- A lamp tilts on this part, and the lamp's lead runs through it into a camera housing.
- Datum: the lamp wall's face under the stud's head; lengths run from there toward the housing.
- Lamp wall: 3.8 mm thick, hole 16.4 mm, with a hexagon pocket 19.5 mm across flats for the head.
- Then a rubber washer squeezed to 1.7 mm, and the housing wall, 7 mm thick, hole 16.5 mm.
- Inside the housing: a 1.5 mm washer and two thin M16 × 1 nuts, 4 mm each.
- Lead: three wires with a fitted plug, about 10 × 6 mm in section, which must pass.
- Load: 100 N across the axis, 73 mm outside the housing wall. Rain reaches the outer end.
- 240 a year.

The plug sets the bore: its diagonal is √(10² + 6²) = 11.7 mm, so the bore is 12 mm. A fine M16 × 1 thread then leaves about 1.4 mm of wall at its root, where a coarse M16 thread would leave less.

The load bends the stud with 100 N × 73 mm = 7.3 N m. The hollow root section has a modulus of 179 mm³, which gives 41 MPa, low for stainless 303 even with the nuts' preload on top. Stainless also stands the rain without a coating that would crowd a fine thread.

The stack is 3.8 + 1.7 + 7 + 1.5 + 8 = 22 mm; a 24 mm shank leaves 2 mm beyond the locknut. The head is 19 mm across flats and 3 mm thick, and its pocket holds it while the nuts are tightened. Hexagon bar supplies the flats, so turning, drilling and threading finish it in one set-up.

Both mouths of the bore have a 0.5 mm chamfer, free of burrs: the lead bends over the one at the head, and on a sharp edge it could chafe through there as the lamp shakes. A small boring tool cuts the head's chamfer through the bore before parting off.

CAD program (build123d, mm):

```python
"""Pivot stud. A hollow bolt M16 x 1 that carries a lamp and takes its lead, plugs and all."""

from build123d import *

STUD_D = 16
STUD_BORE = 12
STUD_AF = 19
STUD_HEAD = 3
STUD_L = 24
STUD_MOUTH = 0.5  # chamfer at both mouths of the bore, for the lead
BASE = (Align.CENTER, Align.CENTER, Align.MIN)

with BuildPart() as part:
    with BuildSketch():
        RegularPolygon(STUD_AF / 2, 6, major_radius=False)
    extrude(amount=-STUD_HEAD)
    Cylinder(STUD_D / 2, STUD_L, align=BASE)
    chamfer(part.edges().sort_by(Axis.Z)[-1], 0.7)
    Cylinder(STUD_BORE / 2, 2 * STUD_L, mode=Mode.SUBTRACT)
    chamfer(part.edges().filter_by(GeomType.CIRCLE).group_by(SortBy.RADIUS)[0], STUD_MOUTH)  # free of burrs

result = part.part
```
